- Closes the open top of a cargo robot's mast, and hides the screws of the neck that carries the screen.
- Datum: middle of the top edge of the mast's back face; +y backward, z up.
- Mast: hollow, 160 × 50 mm outside, corner radius 18 mm.
- Neck: 70 mm wide, rises out of the mast and bends forward, to 45 mm past the mast's front; in the mast its rear face is at y −2.5. It is fitted first.
- Neck screws on the back face: x ±24, z −10 and −32; heads 9.5 mm wide, 2.8 mm high.
- Fixing points: M4 threads in the back wall at x ±46, z −14.
- A push button at x 38 reaches up to z −75 and must stay free for a thumb.
- Room behind the mast: 40 mm.
- Touched and wiped daily, no load; 1,000 a year.

Two jobs meet at one edge: a lid for the mast's top and a hood for the screws behind it. One moulding in PC-ABS does both, and can be painted like the mast.

The neck is already in place, so the cover can't drop over it. The lid's slot is therefore open to the front, 70.8 mm wide at its closed end, and the cover slides on from behind. Two wings then close the mast on either side of the neck, with the mast's 18 mm corners.

The hood is 146 mm wide and stands 27 mm off the mast, with a 2.5 mm wall that thickens to 3.3 mm at the top. Its underside slopes up from the mast, ending about 19 mm above the push button. Two M4 screws hold it. Each sits at the bottom of a tapered well, 8.4 mm wide at its foot, so the screw clamps 2.5 mm of plastic hard against the mast and doesn't squeeze the hollow hood.

The model, in build123d:

```python
"""Neck cover. A lid over the mast's top, slotted for the neck, and a hood over the neck's screws."""

import math
from build123d import *

SIDES = (1, -1)  # the robot's left (+x), then its right
WALL = 2.5  # mouldings
CLEAR = {2.2: 2.5, 2.9: 3.3, 3: 3.4, 4: 4.5, 5: 5.5, 6: 6.6}
MAST_W = 160
MAST_D = 50
MAST_R = 18
MAST_TOP = 1150
MAST_WALL = 2.5
NECK_W = 70
HOOD_W, HOOD_Z, HOOD_KNEE, HOOD_OUT, HOOD_SCREWS = 146, 1088, 1120, 27, [(s * 46, 1136) for s in SIDES]
BACK = (0, 1, 0)
FAR = 400


def tan(degrees):
    return math.tan(math.radians(degrees))


def outline(points):
    """A face through corners (u, v) or (u, v, radius)."""
    corners, stops = [Vector(*p[:2]) for p in points], []
    for k, (corner, point) in enumerate(zip(corners, points)):
        a, b = ((corners[j % len(corners)] - corner).normalized() for j in (k - 1, k + 1))
        r, half = point[2] if len(point) > 2 else 0, math.acos(max(-1, a.dot(b))) / 2
        stops.append((corner + a * (r / math.tan(half)), corner + (a + b).normalized() * (r / math.sin(half) - r), corner + b * (r / math.tan(half))) if r else (corner,))
    edges = []
    for here, after in zip(stops, stops[1:] + stops[:1]):
        edges += [Edge.make_three_point_arc(*here)] if len(here) == 3 else []
        edges += [Edge.make_line(here[-1], after[0])] if (after[0] - here[-1]).length > 1e-6 else []
    face = Face(Wire(edges))
    return face if face.normal_at().Z > 0 else -face


def oblong(w, h, r=0, x=0, y=0):
    return [(x + s * w / 2, y + t * h / 2, r) for s, t in ((-1, -1), (1, -1), (1, 1), (-1, 1))]


ACROSS = {"x": (Plane.YZ, 1), "y": (Plane.XZ, -1), "z": (Plane.XY, 1)}


def prism(axis, points, start, end):
    """An outline drawn across an axis, from one coordinate to another."""
    plane, way = ACROSS[axis]
    return Solid.extrude(plane.offset(way * start) * outline(points), plane.z_dir * (way * (end - start)))


def rod(at, way, d, length, draft=0):
    """A cylinder from a point along a direction; with draft it widens on the way."""
    plane = Plane(at, z_dir=way)
    return Solid.make_cone(d / 2, d / 2 + length * tan(draft), length, plane) if draft else Solid.make_cylinder(d / 2, length, plane)


def hood_body(less):
    """The bulge behind the mast's top, about the top edge of the mast's back."""
    top, half = WALL + 0.9 - 1.32 * less, HOOD_W / 2 - less
    with BuildPart() as body:
        add(prism("x", [(-6, HOOD_Z - MAST_TOP + 1.4 * less), (HOOD_OUT - less, HOOD_KNEE - MAST_TOP + less / 3, 14 - less), (HOOD_OUT - less, top - 0.6, 6 - less), (-6, top)], -FAR, FAR))
        add(prism("z", [(-half, -6), (half, -6), (half - 2, HOOD_OUT + 0.5 - less, 12 - less), (2 - half, HOOD_OUT + 0.5 - less, 12 - less)], -FAR, FAR), mode=Mode.INTERSECT)
    return body.part


slot = NECK_W / 2 + 0.4
with BuildPart() as lid:
    add(prism("x", [(-MAST_D - 1, 0.8), (0.5, 0.05), (0.5, WALL + 0.85), (-MAST_D - 1, WALL + 0.1)], -FAR, FAR))
    add(prism("z", [(-MAST_W / 2 + 0.4, -MAST_D, MAST_R), (MAST_W / 2 - 0.4, -MAST_D, MAST_R), (MAST_W / 2, 0.3, MAST_R), (-MAST_W / 2, 0.3, MAST_R)], -1, 9), mode=Mode.INTERSECT)
    add(prism("z", [(-slot - 0.8, -60), (slot + 0.8, -60), (slot, 0.4 - MAST_WALL), (-slot, 0.4 - MAST_WALL)], -1, 9), mode=Mode.SUBTRACT)
with BuildPart() as cover:
    add(hood_body(0))
    add([hood_body(WALL), prism("z", oblong(MAST_W, MAST_D, MAST_R, 0, -MAST_D / 2), -FAR, FAR)], mode=Mode.SUBTRACT)
    add([rod((x, 0, z - MAST_TOP), BACK, 12, HOOD_OUT - 1.5, 1) for x, z in HOOD_SCREWS])
    add([tool for x, z in HOOD_SCREWS for tool in (rod((x, WALL, z - MAST_TOP), BACK, 8.4, HOOD_OUT, 1), rod((x, -1, z - MAST_TOP), BACK, CLEAR[4], 6))], mode=Mode.SUBTRACT)
    add(lid.part)

result = cover.part
```
